- Keeps a robot's battery down on the floor of its housing; two straps share the work, so 24 a year are needed.
- Datum: floor's top face, battery's middle; y across, z up.
- Battery: 250 mm wide, 122 high, 19 kg, with a hard plastic case.
- A sponge strip 25 mm wide and 3 mm thick goes between strap and battery, and should be squeezed to 2 mm.
- Floor: M6 bolts at y ±147.
- A rubber bar, 25 mm wide and 200 long, is stuck on top and supports a lid.
- Load: half the battery's weight, 93 N, upward if the robot tips over.
- Dry inside; the strap comes off for each battery change.

A flat strip bent four times into a hat does this job, and needs no tool of its own. I cut it 30 mm wide, so the 25 mm strip and bar both lie within its edges, from 2 mm aluminium 5052-H32, which takes the tight bends.

The top's underside lies at 124 mm: the battery's 122 plus the strip squeezed to 2. The strap therefore presses as soon as its feet are bolted flat, without any setting. The legs stand 2.5 mm clear of the battery on each side, so it drops over the case easily.

The feet run out to y 160 and have one 6.6 mm hole each. If the robot tips over, each foot carries 47 N with 18.5 mm from the leg to the bolt. That is 0.87 N m on a section modulus of 20 mm³, about 43 MPa, which this alloy bears easily.

The part in build123d (millimetres):

```python
"""Battery strap."""

from types import SimpleNamespace as Sizes
from build123d import *

CLEAR = {3: 3.4, 4: 4.5, 5: 5.5, 6: 6.6, 8: 9, 10: 11}
BATTERY = Sizes(l=380, w=250, h=122, x=30, strap_w=30, strap_t=2, straps=(-110, 110), bolt_y=147, pad=(3, 2), rest=(25, 200, 30))  # pad: free and squeezed; rest: a rubber bar on each strap, under the lid
MID_TOP = (Align.CENTER, Align.CENTER, Align.MAX)


def outline(*corners, plane=Plane.XY):
    """A closed polygon; a corner's third number is its radius."""
    with BuildSketch(plane) as shape:
        with BuildLine():
            Polyline(*[c[:2] for c in corners], close=True)
        make_face()
        for x, y, radius in [c for c in corners if len(c) > 2]:
            fillet(shape.vertices().sort_by_distance((x, y, 0))[0], radius)
    return shape.sketch


def folded(*line, t, r, plane=Plane.XZ):
    """The section of a bent sheet: one face follows the line, and the metal lies to the left of it."""
    points = [Vector(p) for p in line]
    ways = [(b - a).normalized() for a, b in zip(points, points[1:])]
    near, far = [], []
    for p, a, b in zip(points, ways[:1] + ways, ways + ways[-1:]):
        q, turn = p + Vector(-a.Y - b.Y, a.X + b.X) * (t / (1 + a.dot(b))), a.cross(b).Z
        bent = abs(turn) > 1e-6
        near.append((p.X, p.Y, r + t * (turn > 0))[:2 + bent])
        far.append((q.X, q.Y, r + t * (turn < 0))[:2 + bent])
    return outline(*near, *far[::-1], plane=plane)


def drill(places, d, depth):
    with Locations(*places):
        Cylinder(d / 2, depth, align=MID_TOP, mode=Mode.SUBTRACT)


w, foot, high = BATTERY.w / 2 + 2.5, BATTERY.bolt_y + 13, BATTERY.h + BATTERY.pad[1]
with BuildPart() as strap:
    extrude(folded((-foot, 0), (-w, 0), (-w, high), (w, high), (w, 0), (foot, 0), t=BATTERY.strap_t, r=BATTERY.strap_t, plane=Plane.YZ), BATTERY.strap_w / 2, both=True)
    drill([Pos(0, y, BATTERY.strap_t) for y in (-BATTERY.bolt_y, BATTERY.bolt_y)], CLEAR[6], BATTERY.strap_t)

result = strap.part
```
